- Holds a centrifuge rotor down on its tapered shaft; users undo it whenever they lift the rotor off.
- Datum: the shoulder in the rotor's hub on which the screw bears, facing up.
- Above the shoulder: a 16 mm bore, 19 mm deep. The screw must lie wholly inside it and drop in freely.
- Below: an 11 mm hole through an 8 mm web, then the shaft's end 10 mm down, tapped M10 × 1.5 and 20 mm deep.
- At least 10 mm of thread must engage.
- Key: 8 mm hexagon, tightened by hand to 5 N·m, which gives about 2.5 kN of pull.
- Conditions: 2 to 40 °C, ethanol, detergent, steam at 121 °C.
- 400 a year.

A catalogue M10 cap screw can have a 16 mm head, which may bind in a 16 mm bore. I turn this one from 17-4PH with a 15.5 mm head, leaving 0.25 mm all round.

The shank is 22 mm long. Ten millimetres pass the web and the gap, and 12 mm enter the shaft, or eight turns. A relief 7.8 mm across and 3 mm long under the head gives the thread a clean end and stays within the web. It is the thinnest section, and 2.5 kN puts about 52 MPa in it.

The head is 12 mm high and ends 7 mm below the bore's mouth. Its socket is 8.1 mm across flats and 6 mm deep, with a countersink to guide the key. The pilot hole goes 7.5 mm deep to give the broach's chips room, and 4.5 mm of solid head remains below it.

The model, in FreeCAD:

```python
"""Tie-down screw. Bearing face of the head at z = 0."""

import math

import FreeCAD as App
import Part
from FreeCAD import Vector

CHAMFER = 0.5
TIE_D = 10
TIE_L = 22
TIE_HEAD_D, TIE_HEAD_H = 15.5, 12
TIE_RELIEF_D, TIE_RELIEF_W, TIE_LEAD_IN = 7.8, 3, 1.1
KEY_AF, KEY_DEPTH, KEY_SINK_D = 8.1, 6, 10               # ISO 4762 socket for an 8 mm key
KEY_PILOT_D, KEY_PILOT_DEPTH = 8.2, 7.5                  # chip room for the broach

head, thread, relief = TIE_HEAD_D / 2, TIE_D / 2, TIE_RELIEF_D / 2
pilot, sink = KEY_PILOT_D / 2, KEY_SINK_D / 2

# Half section with the pilot hole and its 90 degree countersink
profile = [(0, -TIE_L), (thread - TIE_LEAD_IN, -TIE_L), (thread, TIE_LEAD_IN - TIE_L),
           (thread, -TIE_RELIEF_W), (relief, -TIE_RELIEF_W), (relief, 0),
           (head, 0), (head, TIE_HEAD_H - CHAMFER), (head - CHAMFER, TIE_HEAD_H),
           (sink, TIE_HEAD_H), (pilot, TIE_HEAD_H - (sink - pilot)),
           (pilot, TIE_HEAD_H - KEY_PILOT_DEPTH), (0, TIE_HEAD_H - KEY_PILOT_DEPTH)]
points = [Vector(x, 0, z) for x, z in profile]
screw = Part.Face(Part.makePolygon(points + points[:1])).revolve(Vector(0, 0, 0), Vector(0, 0, 1), 360)

# Hexagon socket, corners on the x axis
corner = KEY_AF / 2 / math.cos(math.radians(30))
points = [Vector(corner * math.cos(math.radians(60 * i)), corner * math.sin(math.radians(60 * i)), TIE_HEAD_H)
          for i in range(6)]
key = Part.Face(Part.makePolygon(points + points[:1])).extrude(Vector(0, 0, -KEY_DEPTH))

result = screw.cut(key)
Part.show(result)
```
